Background: a drone's motor turns a bell, and the bell drives the propeller through its own studs. The shaft carries no driving torque. It runs in the bearings, centres the propeller and keeps the bell from flying off.

Heights are from the motor's mounting face:
- bearings of 4 mm bore at 3 to 7 and 21 to 25 mm
- the bell's bore, 3.98 mm, from 25 to 33.5 mm, with a 0.5 mm chamfer at its top
- the propeller's bore, 6 mm, from 34.5 to 44.7 mm; it slides on and off by hand
- the cap glued on the propeller, from 44.7 to 46.6 mm, with a 6.6 mm eye for the shaft, which must not stand out above it
- free space 17 mm across below the lower bearing, down to -2 mm

It turns at up to 6,200 rpm. Lift is 27 N upward. In fast flight the propeller bends the shaft above the bell by an estimated 1.1 N m, reversing at every turn. Rain reaches the upper end. 8,000 a year.

Bending that reverses at every turn makes this a fatigue part, and rain rules out plain steel. It is 420 stainless, turned, hardened to about 50 HRC, and ground where bearings, bell and propeller fit.

The journal is 4 mm and presses into the 3.98 mm bell. Above it a head of 5.97 mm guides the propeller with 0.03 mm of play. The head's underside rests on the bell, so lift pulls the bell against a solid shoulder and not only on the press fit. At the lower end a groove of 3.2 mm, just under the bearing, takes an E-clip, which holds the shaft down.

Grinding needs a relief under the head, at the very place that bends. It is therefore shallow, 3.8 mm across, with 0.5 mm radii, the upper of which lies inside the bell's chamfer. The stress there is 32 x 1,100 / (π x 3.8³) = 204 MPa before the notch effect, which the hardened steel should stand. Both ends are chamfered for assembly.

CAD program (OpenSCAD, mm):

```openscad
// Motor shaft.

$fn = 96;

CLIP_GROOVE_D = 3.2;
CLIP_GROOVE_W = 0.7;
BEARING_Z = [3, 21];
SHAFT_D = 4;
BELL_BOSS_TOP = 33.5;
SHAFT_HEAD_D = 5.97;
SHAFT_TOP = 46.6;
SHAFT_END = 1;
SHAFT_RELIEF_D = 3.8;
SHAFT_RELIEF_W = 1.1;
SHAFT_RELIEF_R = 0.5;

// Half section of a groove, with its corners rounded by radius.
module groove(d, z0, z1, radius = 0) {
    offset(r = radius) offset(delta = -radius)
        translate([d / 2, z0]) square([d / 2, z1 - z0]);
}

SHAFT_PROFILE = [
    [0, SHAFT_END],
    [SHAFT_D / 2 - 0.3, SHAFT_END],
    [SHAFT_D / 2, SHAFT_END + 0.3],
    [SHAFT_D / 2, BELL_BOSS_TOP],
    [SHAFT_HEAD_D / 2, BELL_BOSS_TOP],
    [SHAFT_HEAD_D / 2, SHAFT_TOP - 0.6],
    [SHAFT_HEAD_D / 2 - 0.6, SHAFT_TOP],
    [0, SHAFT_TOP]
];
SHAFT_GROOVE = BEARING_Z[0];

rotate_extrude()
    difference() {
        union() {
            polygon(SHAFT_PROFILE);
            // stock for the fillet under the head
            translate([0, BELL_BOSS_TOP - SHAFT_RELIEF_R])
                square([SHAFT_HEAD_D / 2, SHAFT_RELIEF_R]);
        }
        groove(CLIP_GROOVE_D, SHAFT_GROOVE - CLIP_GROOVE_W, SHAFT_GROOVE);
        groove(SHAFT_RELIEF_D, BELL_BOSS_TOP - SHAFT_RELIEF_W, BELL_BOSS_TOP, SHAFT_RELIEF_R);
    }
```
